Mopping water for a cleaning robot, at least 45 mL, is stored under its top deck, whose underside is 78 mm above the floor. From the floor under the axle's middle, nose towards −y, two deck bosses end at z 54.6 at (−109, 108) and (−40, 112); a 66 mm fan stands at (0, 112), and a 24.4 mm motor moves up and down at (−117, 84). The dock fills it from behind through an 8 mm check valve at x −58, z 63, a small pump on the +x side draws through silicone hose of 2.5 mm bore, and any excess must fall into a chute whose top, 6.7 mm wide inside, is at (−99, 131), z 49. One per robot, 50,000 a year, always wet.

Between motor and fan there is room for a box 59 × 54 mm, from z 52.6 to 76. I mould it in ABS, open at the top, so that an ABS lid can be welded on without a gasket. Draft leaves the walls about 1.5 mm thick at the top and 1.9 mm at the bottom; the floor is 2 mm.

The overflow is a pipe moulded into the corner over the chute. Its mouth at z 74 sets the full level, so about 27.3 cm² × 19.4 mm gives 53 mL, and it vents the tank too. It can hardly go higher, as the lid's rib hangs down to z 74.5. Its lower end reaches z 46, 3 mm down inside the chute, so drips can't miss.

A 3.4 mm spigot, 7 mm long, grips the pump's hose. It sits at z 58, which leaves about 2.7 mm of water, some 7.4 mL, that the pump can't reach on level ground. So about 45.6 mL is left for mopping, just over the 45. With 1 mm less between mouth and spigot, at z 73.5 and z 58.5, it would be only 43 mL, 2 mL short. The spigot stands at y 93, so that the 4 mm hose runs beside the head of the fan's screw at (−35, 89); at y 91 it would foul that head by 0.4 mm. Side cores form spigot and valve hole. Two lugs at floor level screw up against the bosses.

CAD program (FreeCAD, mm):

```python
"""Water tank."""

import math
import FreeCAD as App
import Part
from FreeCAD import Vector

DRAFT = 0.6
CLEAR = {2.2: 2.6, 2.9: 3.4, 3.5: 4.2}
WATER_TANK, WATER_Z, WATER_TOP = (-104, -45, 82, 136), 52.6, 76
WATER_SCREWS = [(-109, 108), (-40, 112)]
WATER_OUTLET = (93, 58)  # its hose runs beside the head of the fan's screw
OVERFLOW = (-99, 131)
FUNNEL_TOP = 49
SPIGOT_D = 3.4
SPIGOT_L = 7
REFILL_X = -58
REFILL_Z = 63

X, Y, Z = Vector(1, 0, 0), Vector(0, 1, 0), Vector(0, 0, 1)


def rect(x0, x1, y0, y1, r, z):
    """A wire with rounded corners at height z."""
    def line(xa, ya, xb, yb):
        return Part.makeLine(Vector(xa, ya, z), Vector(xb, yb, z))

    def arc(x, y, start):
        return Part.makeCircle(r, Vector(x, y, z), Z, start, start + 90)

    return Part.Wire([
        line(x0 + r, y0, x1 - r, y0),
        arc(x1 - r, y0 + r, 270),
        line(x1, y0 + r, x1, y1 - r),
        arc(x1 - r, y1 - r, 0),
        line(x1 - r, y1, x0 + r, y1),
        arc(x0 + r, y1 - r, 90),
        line(x0, y1 - r, x0, y0 + r),
        arc(x0 + r, y0 + r, 180),
    ])


def around(x, y, w, h, r, z):
    return rect(x - w / 2, x + w / 2, y - h / 2, y + h / 2, r, z)


def taper(length, draft=DRAFT):
    return length * math.tan(math.radians(draft))


def pin(d, base, direction, length, draft=DRAFT):
    """A round pin that narrows by the draft on its way from the base."""
    return Part.makeCone(d / 2, d / 2 - taper(length, draft), length, base, direction)


def core(d, mouth, direction, length):
    """Deep moulded holes: they narrow from their mouth."""
    return pin(d, mouth, direction, length, 0.5)


def water_outline(inset, z):
    x0, x1, y0, y1 = WATER_TANK
    return rect(x0 + inset, x1 - inset, y0 + inset, y1 - inset, 8 - inset, z)


def make_water_tank():
    floor = WATER_Z + 2
    tank = Part.makeLoft([water_outline(0, WATER_Z),
                          water_outline(taper(WATER_TOP - WATER_Z), WATER_TOP)], True, True)
    lugs = [Part.Face(around(x + (-2.7 if x > -70 else 2.7), y, 13, 7.5, 3.7, WATER_Z)).extrude(Z * 2)
            for x, y in WATER_SCREWS]
    tank = tank.multiFuse(lugs).removeSplitter()
    tank = tank.cut(Part.makeLoft([water_outline(1.7 + taper(WATER_TOP - floor), floor),
                                   water_outline(1.7, WATER_TOP)], True, True))
    for x, y in WATER_SCREWS:
        tank = tank.cut(Part.makeCylinder(CLEAR[2.9] / 2, 2, Vector(x, y, WATER_Z)))
    tank = tank.cut(Part.makeCylinder(4, 5, Vector(REFILL_X, WATER_TANK[3] - 4, REFILL_Z), Y))

    # spigot for the pump's hose, near the nose end, which is the lower one while the robot stands in its dock
    wall = WATER_TANK[1]
    tank = tank.fuse(pin(SPIGOT_D, Vector(wall - 1, *WATER_OUTLET), X, SPIGOT_L + 1))
    tank = tank.cut(core(1.5, Vector(wall + SPIGOT_L, *WATER_OUTLET), -X, SPIGOT_L + 3))

    # overflow and vent: what the dock fills in too much runs down the chassis's chute onto the pad
    foot = Vector(*OVERFLOW, floor)
    pipe = pin(5.8, foot, Z, WATER_TOP - 2 - floor)
    pipe = pipe.rotated(foot, Z, 135)  # keeps the cone's seam inside the tank's corner
    tank = tank.fuse(pipe)
    outlet_z = FUNNEL_TOP - 3
    tank = tank.fuse(pin(5.4, Vector(*OVERFLOW, WATER_Z), -Z, WATER_Z - outlet_z)).removeSplitter()
    tank = tank.cut(core(3.3, Vector(*OVERFLOW, WATER_TOP - 2), -Z, WATER_TOP - 2 - WATER_Z))
    tank = tank.cut(core(3.05, Vector(*OVERFLOW, outlet_z), Z, WATER_Z - outlet_z))
    return tank.removeSplitter()


result = make_water_tank()
Part.show(result)
```
